This part closes the middle of a hinged steriliser lid, inside a stiff ring. Output is 600 a year.

The ring offers a flat ledge from 400 to 412 mm diameter, with a wall 1.5 mm high round the outside. Three valve bosses, 23.8 mm across, stand upright through the part, 77 mm from the axis at 50°, 170° and 290°.

Steam at up to 134 °C acts from below. The safety valve opens at 2.6 bar and each lid is tested at 3.9 bar. The outside is wiped with ethanol, and no copper alloy may meet the steam.

Weight matters. The user lifts the lid by a grip 529 mm from the hinge, with 60 N at most, and the rest of the lid already takes 38 N of that. This part's centre of mass lies 246 mm from the hinge, so each kilogram adds 9.81 × 246 / 529 = 4.6 N.

With 22 N left at the grip, the part may weigh 22 / 4.6 = 4.8 kg. A flat plate fails that: at 10 mm thick it would just reach yield in the test, 1.24 × 0.39 × (205 / 10)² = 203 MPa, and would weigh 10 kg.

A shallow dome carries the steam mostly by tension. With 480 mm inner radius and 3 mm of 304 it sees 0.39 × 481 / (2 × 3) = 31 MPa in the test, away from edge and holes. It weighs 3.3 kg and takes 15 N at the grip.

It is a plain part of a sphere, 46 mm high inside, spun from a disc, because press tools hardly pay for 600 a year. The edge is cut square to the sheet, 410 mm across at its inner corner. It drops inside the ring's low wall with about 0.3 mm of play at the wall's top, so it centres itself for welding.

The three boss holes are 24 mm, 0.1 mm clear all round. They are drilled upright in a jig after spinning, which would stretch them out of shape.

CAD program (OpenSCAD, mm):

```openscad
// Dome. Its origin is the crown's inner face.

$fn = 96;

DOME_HOLE = 24;
DOME_R = 480;
DOME_T = 3;
DOME_RIM = 205;
DOME_ANGLE = asin(DOME_RIM / DOME_R);
DOME_STEPS = 20;
VALVE_R = 77;
VALVE_TURNS = [50, 170, 290];

// An arc about the dome's centre, from the crown to the rim.
function arc(r) = [
    for (i = [0:DOME_STEPS])
        let (a = DOME_ANGLE * i / DOME_STEPS)
        [r * sin(a), r * cos(a) - DOME_R]
];

module shell() {
    inner = arc(DOME_R);
    outer = arc(DOME_R + DOME_T);
    rotate_extrude($fn = 192)
        polygon(concat(inner, [for (i = [DOME_STEPS:-1:0]) outer[i]]));
}

difference() {
    shell();
    for (turn = VALVE_TURNS)
        rotate([0, 0, turn])
            translate([VALVE_R, 0, 0])
                cylinder(d = DOME_HOLE, h = 40, center = true);
}
```
